- A robot's cable harness passes behind an upright motor; this part holds its clamp there.
- Datum: midway between two upright posts, on their top faces. The posts are 32 mm across and stand 60 apart, side by side. An M12 screw goes down through this part and each post.
- The motor's flat back is 36 mm ahead of the posts' line and must not be touched.
- The harness is 30 mm thick and runs parallel to the posts' line, 38 behind it.
- Its clamp has a foot of 59 x 30 mm, the long side pointing away from the motor, and two M6 screws 40 apart.
- Allow 100 N of pull on the harness.
- Turns with the robot, indoors. 300 a year.

Posts and clamp foot are all level, so a flat plate is enough: no bend, no weld. It is cut from S235, drilled and tapped in a jig, and tumbled to take the edges off.

I make it 100 mm square with 10 mm corners. It reaches 20 mm ahead of the posts' line, which leaves 16 to the motor, and 80 behind, which supports the whole clamp foot.

The thickness is 8 mm for the M6 threads, which then have eight turns and need no nuts underneath. Strength asks for less: 100 N on a lever of at most 46 mm makes 6 MPa across the two 13.5 mm screw holes.

The part in CadQuery (millimetres):

```python
"""Harness shelf. The origin lies on the upright axis about which the robot turns, level with the posts' top faces.
The brief's datum is at X -284, Y -40, Z 0; the motor lies toward +X, and Z is up."""

import math
import cadquery as cq

CLEARANCE = {12: 13.5}  # ISO 273

EAR_X = -284
EAR_YS = (-70, -10)
TURRET_BUNDLE = 30
CLAMP_PITCH = {TURRET_BUNDLE: 40}
TRAY_T = 8
SHELF_CLAMP = (-322, -40, -90)


def clamp_holes(bundle, clamps):
    """Places of the tapped holes for clamps at (x, y, heading of the harness)."""
    half = CLAMP_PITCH[bundle] / 2
    return [
        (x - u * math.sin(math.radians(heading)), y + u * math.cos(math.radians(heading)))
        for x, y, heading in clamps
        for u in (half, -half)
    ]


def make_harness_shelf():
    return (
        cq.Workplane("XY")
        .center(EAR_X - 30, sum(EAR_YS) / 2)
        .rect(100, 100)
        .extrude(TRAY_T)
        .edges("|Z")
        .fillet(10)
        .copyWorkplane(cq.Workplane("XY", origin=(0, 0, TRAY_T)))
        .pushPoints([(EAR_X, y) for y in EAR_YS])
        .hole(CLEARANCE[12])
        .copyWorkplane(cq.Workplane("XY", origin=(0, 0, TRAY_T)))
        .pushPoints(clamp_holes(TURRET_BUNDLE, [SHELF_CLAMP]))
        .hole(6)  # M6, threaded right through
    )


result = make_harness_shelf()
```
